- Carries one side of a robot's nodding head, and takes the drive from a friction clutch.
- Datum: the nod's axis, and the head's middle plane.
- An 8 mm pin lies on the axis. Two 30 mm brass washers on it grip this part with 390 N, between 47.5 and 49.5 from the middle plane. The clutch slips at 1.85 N m.
- The head's mounting plate is upright, with its back 68 ahead of the axis. It has M3 nuts 60 from the middle plane, 13 above and below the axis.
- A fixed stop stands out behind the axis: a curved lug of glass-filled nylon (PA6-GF30) at radius 18.5, 2.6 thick, with round ends, 26 degrees to each side over all. It is centred on the middle of the nod.
- The head nods 40 degrees in all and must be stopped 1 degree beyond each end. A child may force it there with 4 N m.
- 3,000 a year, no press tools.

The clutch needs a flat, hard face of known thickness, and the head a flange at right angles to it. One bend gives both: 2 mm steel, laser-cut and folded.

Round the pin the arm is a disc of radius 22, with a drilled hole of 8.1 so that it turns freely when the clutch slips. From there a strip 44 high runs forward to the flange, which is screwed to the mounting plate. The full height helps against twisting.

The stop works in a notch in the disc's rear. The lug takes 26 degrees to each side, half the nod 20, and the overrun 1, so the notch opens 47 to each side. It begins at radius 15.5, just outside the washers, and so costs no friction area. If one edge takes the whole 4 N m, that is 216 N. The lug's round end meets the straight edge only along a line, 2 long, so the nylon gives first: at some 100 MPa it is pressed flat over 216 / (2 x 100) = 1.1 mm, about 0.1 deep. Mild steel, which yields at 140 MPa or more, stands that. The lug keeps a small flat, which may let the head go 0.4 degrees further. That is 1.4 beyond the end of the nod instead of 1, so the notch as drawn misses this need. It must open 46.6 to each side, not 47: the head then meets the lug 0.6 beyond its nod, and the full 4 N m takes it no further than 1.

The part in build123d (millimetres):

```python
"""Swing arm."""

import math
from build123d import *

THIN_WALL = 2.5
M3_CLEAR = 3.4
SHEET, THICK_SHEET = 1.5, 2  # each is bent to a radius of its own thickness
LUG_T = 2.6
PITCH_LUG = (18.5, 22)
PITCH_OVERRUN = 1
PIN_FLATS_X = 45.5
ARM_SEAT_X = PIN_FLATS_X + THICK_SHEET
SWING_HALF, SWING_END, SWING_SCREW = 22, 68, (60, 13)
BEZEL_BACK = -72
CARRIER_Y = BEZEL_BACK + THIN_WALL
PITCH_RANGE = (-25, 15)
X = Vector(1, 0, 0)
Y = Vector(0, 1, 0)


def slope(angle):
    return math.tan(math.radians(angle))


def across(y, z=0, x=0):
    """The plane at y that is drawn in x and z; its normal points to the front."""
    return Plane((x, y, z), X, -Y)


def bend(start, end, out, up, t):
    """The right-angle bend at a sheet's edge: start to end lie on its inner face, it runs on along out and turns toward up."""
    start, end = Vector(start), Vector(end)
    centre, middle = start + up * t, (out - up).normalized()
    arcs = [Edge.make_three_point_arc(centre - up * r, centre + middle * r, centre + out * r) for r in (t, 2 * t)]
    ends = [Edge.make_line(centre + way * t, centre + way * 2 * t) for way in (-up, out)]
    return Solid.extrude(Face(Wire([arcs[0], ends[1], arcs[1], ends[0]])), end - start)


def grid(length, width):
    return [(x * length / 2, y * width / 2) for x in (-1, 1) for y in (-1, 1)]


SWING_BORE = 8.1


def pitch_arm(hole):
    """Carries the head on a pitch pin. The fixed stop stands in its notch."""
    t, front, (r, half) = THICK_SHEET, CARRIER_Y + SHEET, PITCH_LUG
    swing = half + math.degrees(LUG_T / 2 / r) + (PITCH_RANGE[1] - PITCH_RANGE[0]) / 2 + PITCH_OVERRUN
    with BuildSketch() as notch:
        Polygon((0, 0), (SWING_END, -SWING_END * slope(swing)), (SWING_END, SWING_END * slope(swing)), align=None)
        Circle(r - 3, mode=Mode.SUBTRACT)
    with BuildPart() as arm:
        with BuildSketch(Plane.YZ.offset(ARM_SEAT_X)):
            Circle(SWING_HALF)
            with Locations(((front + 2 * t) / 2, 0)):
                Rectangle(-front - 2 * t, 2 * SWING_HALF)
            add([hole, notch.sketch], mode=Mode.SUBTRACT)
        extrude(amount=t)
        add(bend((ARM_SEAT_X + t, front + 2 * t, -SWING_HALF), (ARM_SEAT_X + t, front + 2 * t, SWING_HALF), -Y, X, t))
        with BuildSketch(across(front)) as flange:
            with Locations(((ARM_SEAT_X + 2 * t + SWING_END) / 2, 0)):
                Rectangle(SWING_END - ARM_SEAT_X - 2 * t, 2 * SWING_HALF)
            fillet(flange.vertices().group_by(Axis.X)[-1], 3)
            with Locations(*SWING_HOLES[2:]):
                Circle(M3_CLEAR / 2, mode=Mode.SUBTRACT)
        extrude(amount=-t)
    return arm.part


SWING_HOLES = grid(2 * SWING_SCREW[0], 2 * SWING_SCREW[1])

with BuildSketch() as hole:
    Circle(SWING_BORE / 2)

result = pitch_arm(hole.sketch)
```
